A floor duct behind a robot has to turn a quarter round, so that the site's own cables, up to 18 mm thick, can go on to the next length; this piece is the lid and walls of that corner. Take the robot's axis on the floor as datum, x forward and y to the left. The straight duct arrives between x = −640 and −435, 45 mm high outside, and ends at y = −120. The next length joins at x = −750, between y = −231 and −436. A floor sheet already lies there, its edge 2.5 mm inside the duct's outer faces. Two anchored posts with M6 threads stand at (−715, −400) and (−500, −230), their tops 43 mm above the floor. The duct lies inside the fence, in oil mist, and 300 are needed yearly.

One blank of 2 mm galvanised sheet makes lid and walls. It is laser-cut and bent, and needs no paint. The thickness follows from the neighbours: on posts 43 mm high the lid comes flush at 45 mm, and the walls clear the floor sheet by 0.5 mm.

A round corner would need rolled walls welded on. I use 45° mitres, so every wall is a straight bend. The inner mitre takes 102 mm off each side and the outer one 120 mm. Cables on the inner side then meet two 45° corners rather than a square one, and a cable down the middle can turn on about 190 mm, ten times its thickness.

Four edges carry walls. Each wall stops 3 mm short of its edge's ends, so neighbouring bends don't collide. Three of the walls have rows of 30 by 7 mm slots. Two 6.6 mm holes take the M6 screws.

The model, in CadQuery:

```python
"""Duct bend."""

import math
import cadquery as cq

CLEAR = {3: 3.4, 4: 4.5, 5: 5.5, 6: 6.6, 8: 9, 10: 11, 12: 13.5, 16: 17.5, 20: 24}

DUCT_X = (-640, -435)
DUCT_Y = (-120, 378)
DUCT_H = 45
DUCT_T = 2
DUCT_W, DUCT_END, DUCT_SIDE, DUCT_MITRES = DUCT_X[1] - DUCT_X[0], -750, -436, (102, 120)  # the outer wall's y beyond the bend; the inner and the outer mitre


def duct_walls(inset):
    """The bend's outline, inside its walls."""
    inner, outer, slip = (DUCT_X[0] + inset, DUCT_SIDE + DUCT_W - inset), (DUCT_X[1] - inset, DUCT_SIDE + inset), inset * (2 - 2 ** 0.5)
    walls = [[(x, DUCT_Y[0] - 1), (x, y + mitre), (x - mitre, y), (DUCT_END, y)] for (x, y), mitre in ((inner, DUCT_MITRES[0] + slip), (outer, DUCT_MITRES[1] - slip))]
    return walls[0] + walls[1][::-1]


DUCT_BEND = duct_walls(5)
DUCT_SCREWS = [(-622, -90), (-455, 340), (-715, -400), (-500, -230)]


def bent(start, end, thickness, radius):
    """A strip that leaves the top plate's edge, bends down and runs from start to end along x."""
    r = radius + thickness
    return (
        cq.Workplane("YZ", origin=(start, 0, 0))
        .moveTo(0, DUCT_H)
        .lineTo(r - 5, DUCT_H)
        .tangentArcPoint((-5, DUCT_H - r), relative=False)
        .lineTo(-5, 0)
        .lineTo(thickness - 5, 0)
        .lineTo(thickness - 5, DUCT_H - r)
        .tangentArcPoint((r - 5, DUCT_H - thickness), relative=False)
        .lineTo(0, DUCT_H - thickness)
        .close()
        .extrude(end - start)
    )


result = (
    cq.Workplane("XY", origin=(0, 0, DUCT_H - DUCT_T))
    .polyline(DUCT_BEND)
    .close()
    .pushPoints(DUCT_SCREWS[2:])
    .circle(CLEAR[6] / 2)
    .extrude(DUCT_T)
)

for a, b in (DUCT_BEND[k:k + 2] for k in (1, 4, 5, 6)):
    length, angle = math.dist(a, b), math.degrees(math.atan2(b[1] - a[1], b[0] - a[0]))
    flange = bent(3, length - 3, DUCT_T, DUCT_T)
    if a[0] != b[0]:
        slots = (
            cq.Workplane("XZ")
            .pushPoints([(x + 15, 15.5) for x in range(18, int(length) - 36, 46)])
            .box(30, 7, 6, centered=(True, True, False))
            .edges("|Y")
            .fillet(3.4)
        )
        flange = flange.cut(slots)
    result = result.union(flange.rotate((0, 0, 0), (0, 0, 1), angle).translate((a[0], a[1], 0)))
```
